- This is the trailing arm for the right-hand driven wheel of an indoor service robot. It joins gear motor, wheel bearing, pivot and spring.
- Datum: wheel axis at the arm's wheel-side face; x forward, z up, outboard toward the wheel.
- Gearhead inboard, bearing housing outboard: 40 mm pilot passing through, four M5 on a 52 mm circle at 45°, housing flange 64 mm.
- Pivot pin: 14 mm spigot at x 64, z −32, with a 26 mm collar on the inboard side.
- Spring: 24 mm outside, round an upright 10 mm rod at x −54, 16 mm outboard. Its lower end stands at z −24.
- Buffers of 18 mm on the rod stop the spring's seat 6 mm up and 19 mm down.
- Wheel: inner face 32 mm outboard.
- Swing: −8.5° to +2.7° about the pivot.
- Worst load: 530 N up at the tyre, 48 mm outboard, of which 287 N goes into the upper buffer.
- Damp floors; 120 a year.

One folded steel plate can serve as both motor flange and spring seat. It is 4 mm S235, laser cut, folded, then drilled and reamed in a jig and zinc plated.

The 40.3 mm centre hole clears the gearhead's pilot, which goes on to centre the housing. The pivot hole is 14 mm for the spigot.

The tail folds outboard into a seat 32 mm wide that ends 29 mm out, 3 mm short of the wheel. Its 13 mm hole leaves 1.5 mm round the rod, because the seat tilts as the arm swings. The buffer's 287 N, 18 mm from the plate's middle, bends the fold to 287 × 18 / 85 = 61 N/mm².

The tyre's offset twists the plate by 530 × 50 − 287 × 18 = 21 N m. At the neck before the pivot, about 52 mm high, shear is 3 × 21,000 / (52 × 16) = 76 N/mm². That is safe in steel yielding at 235.

The model, in FreeCAD:

```python
"""Right drive plate. x is forward, y to the left, z up. The origin lies on the floor, midway between the two driven wheels; the brief's datum is at (0, -172, 75)."""

import math
import FreeCAD as App
import Part
from FreeCAD import Vector

HEM_Z = 26
FLOOR_T = 6
PLATE_T = 4
UNDER_Z = HEM_Z - FLOOR_T
AXLE_Z = 75
WHEEL_Y = 204
GEARHEAD_Y = WHEEL_Y - 36
GEARHEAD_PCD = 52
PILOT_D = 40
HOUSING_Y = GEARHEAD_Y + PLATE_T
FLANGE_D = 64
PIVOT_X = 64
PIVOT_Z = 43
PIVOT_COLLAR = (26, 4)
PIVOT_SPIGOT = (14, 3.5)
ROD_X = -54
ROD_Y = 188
ROD_HOLE = 13
SEAT_W = 32
DROOP = 19
BUFFER_H = 8
SPRING_D = 24
SPRING_Z = UNDER_Z + BUFFER_H + DROOP + PLATE_T


def rounded_face(corners):
    """A flat face from (point, radius) corners; radius 0 leaves a corner sharp."""
    points = [p for p, r in corners]
    arcs, ends = [], []
    for i, (p, r) in enumerate(corners):
        if r == 0:
            arcs.append(None)
            ends.append((p, p))
            continue
        u = (points[i - 1] - p).normalize()
        v = (points[(i + 1) % len(points)] - p).normalize()
        half = u.getAngle(v) / 2
        start, end = p + u * (r / math.tan(half)), p + v * (r / math.tan(half))
        middle = p + (u + v).normalize() * (r / math.sin(half) - r)
        arcs.append(Part.Arc(start, middle, end).toShape())
        ends.append((start, end))
    edges = []
    for i, arc in enumerate(arcs):
        if arc:
            edges.append(arc)
        edges.append(Part.LineSegment(ends[i][1], ends[(i + 1) % len(ends)][0]).toShape())
    return Part.Face(Part.Wire(edges))


def make_left_drive_plate():
    """A trailing arm between gearhead and bearing housing; its tail is folded out to a seat for the spring. The pivot lies ahead of the axle and above the floor,
    so two thirds of the thrust add to the wheel's load, and two thirds of the braking force come off it."""
    t, rim, boss = PLATE_T, FLANGE_D / 2 + 1, PIVOT_COLLAR[0] / 2 + 2
    back, front, fold = ROD_X - SEAT_W / 2, ROD_X + SEAT_W / 2, SPRING_Z + 2 * t
    along_y = Vector(0, 1, 0)

    outline = [
        (back, fold, 0), (front + t, fold, 0), (-rim / 2, AXLE_Z - rim, 10), (rim / 2, AXLE_Z - rim, 10),
        (PIVOT_X - boss, PIVOT_Z - boss, 10), (PIVOT_X + boss, PIVOT_Z - boss, 10), (PIVOT_X + boss, PIVOT_Z + boss, 0),
        (rim / 2, AXLE_Z + rim, 10), (-rim / 2, AXLE_Z + rim, 10), (back, AXLE_Z, 10),
    ]
    plate = rounded_face([(Vector(x, GEARHEAD_Y, z), r) for x, z, r in outline]).extrude(along_y * t)

    # The spring seat, a sheet folded out from the plate's tail
    seat_end = ROD_Y + SPRING_D / 2 + 1
    section = [
        (GEARHEAD_Y, fold, 0), (GEARHEAD_Y, SPRING_Z - t, 2 * t), (seat_end, SPRING_Z - t, 0),
        (seat_end, SPRING_Z, 0), (HOUSING_Y, SPRING_Z, t), (HOUSING_Y, fold, 0),
    ]
    seat = rounded_face([(Vector(back, y, z), r) for y, z, r in section]).extrude(Vector(SEAT_W, 0, 0))
    end_corners = [e for e in seat.Edges
                   if abs(e.CenterOfMass.y - seat_end) < 0.01 and e.BoundBox.ZLength > t / 2]
    seat = seat.makeFillet(8, end_corners)
    plate = plate.fuse(seat).removeSplitter()

    holes = [
        Part.makeCylinder(PILOT_D / 2 + 0.15, t, Vector(0, GEARHEAD_Y, AXLE_Z), along_y),
        Part.makeCylinder(PIVOT_SPIGOT[0] / 2, t, Vector(PIVOT_X, GEARHEAD_Y, PIVOT_Z), along_y),
        Part.makeCylinder(ROD_HOLE / 2, t, Vector(ROD_X, ROD_Y, SPRING_Z - t)),
    ]
    for angle in (45, 135, 225, 315):
        x = GEARHEAD_PCD / 2 * math.cos(math.radians(angle))
        z = AXLE_Z + GEARHEAD_PCD / 2 * math.sin(math.radians(angle))
        holes.append(Part.makeCylinder(2.75, t, Vector(x, GEARHEAD_Y, z), along_y))
    return plate.cut(holes)


result = make_left_drive_plate().mirror(Vector(0, 0, 0), Vector(0, 1, 0))
Part.show(result)
```
